- Holds a depth camera in the sloping front lip of a floor robot, looking forward and up, and keeps dust off it.
- Datum: centre of the opening, on the outer face of the lip.
- Lip: 3 mm painted ABS, with an opening 97 x 31 mm, round-ended. Its face is part of an upright cone, 370 mm in radius at the datum and sloping 58° from level.
- Camera: 90 x 25 mm, round-ended, 25 mm deep. Two M3 threads, 5 mm deep and 45 mm apart, in its back; a 10 mm plug in the middle of the back; lenses stand 2 mm proud.
- Window: a 2 mm acrylic plate over the camera, 93.6 x 27.6 mm, with holes that the lenses may enter, flush with the lip.
- Nothing may show on the outside of the lip.
- Camera weighs 72 g. 200 needed yearly.

Screws through the lip would show, so the cup is bonded into the opening from outside and carries everything itself. At 200 a year, with a deep cavity and thin walls, nylon powder printing in black PA12 needs no tool and no draft.

Outside it measures 96.6 x 30.6 mm, 0.2 mm of glue all round. The cavity is 90.5 x 25.5 mm, 0.25 mm clear of the camera, which leaves walls of about 2.5 to 3 mm. A 2 mm deep step at the front takes the window flush with the cup's own front. That front is flat and the lip is curved: over half the cup's length the lip falls back 48.3² / (2 x 370) x sin 58° = 2.7 mm, so on the plain cone both ends of the cup would stand 2.7 mm proud and show. The lip's designer is therefore asked to draw the lip straight across for 105 mm, centred on the opening, in the plane that touches the cone at the datum. The ends of this flat stand 52.5² / (2 x 370) x sin 58° = 3.2 mm outside the cone, and the lip curves back from there. Cup and window are flat to suit, and lie flush with it.

Depth follows from the stack: a 2.5 mm floor, 25 mm of camera, and 3.5 mm in front of it for lenses and window make 31 mm. Two 3.4 mm holes let M3 x 6 screws through the floor with 3.5 mm of thread in the camera. An 11 mm hole passes the plug. The rear edge has a 1 mm chamfer, so the cup finds the opening.

CAD program (build123d, mm):

```python
"""Low camera cup."""

from build123d import *

LOW_EYE = (97, 31)
PRINT_GAP = 0.25
GLUE_GAP = 0.2
CLEAR = {3: 3.4, 4: 4.5, 5: 5.5, 6: 6.6}
SIDES = (1, -1)
CUT = Mode.SUBTRACT
ON_BASE = (Align.CENTER, Align.CENTER, Align.MIN)


def grid(place, dx, dy):
    return [place * Pos(i * dx / 2, j * dy / 2, 0) for i in SIDES[:2 if dx else 1] for j in SIDES[:2 if dy else 1]]


def along(places, dz, flip=False):
    return [p * Pos(0, 0, dz) * Rot(180 * flip, 0, 0) for p in places]


LOW_EYE_DEPTH = 31
EYE_PITCH = 45


def rods(places, d, z0, z1, mode=Mode.ADD):
    with Locations(*along(places, z0)):
        Cylinder(d / 2, z1 - z0, align=ON_BASE, mode=mode)


def prism(place, shape, z0, z1, mode=Mode.ADD):
    """A flat shape, laid on the place and drawn out along its z axis."""
    laid = place * Pos(0, 0, z0)
    extrude(shape.moved(laid), z1 - z0, dir=Plane(laid).z_dir, mode=mode)


PLAN = Location()


def oblong(length, width, u=0, v=0, angle=0):
    with BuildSketch() as sketch:
        with Locations((u, v)):
            SlotOverall(length, width, rotation=angle)
    return sketch.sketch


size = LOW_EYE
depth = LOW_EYE_DEPTH
room = (90, 25)
drop = 0

with BuildPart() as piece:
    prism(PLAN, oblong(size[0] - 2 * GLUE_GAP, size[1] - 2 * GLUE_GAP), -depth, 0)
    chamfer(piece.faces().sort_by(Axis.Z)[0].edges(), 1)
    prism(PLAN, oblong(size[0] - 2.8, size[1] - 2.8), -2, 0, CUT)
    prism(PLAN, oblong(room[0] + 2 * PRINT_GAP, room[1] + 2 * PRINT_GAP, 0, drop), 2.5 - depth, 0, CUT)
    rods(grid(Pos(0, drop, 0), EYE_PITCH, 0), CLEAR[3], -depth, 0, CUT)
    rods([Pos(0, drop, 0)], 11, -depth, 0, CUT)

result = piece.part
```
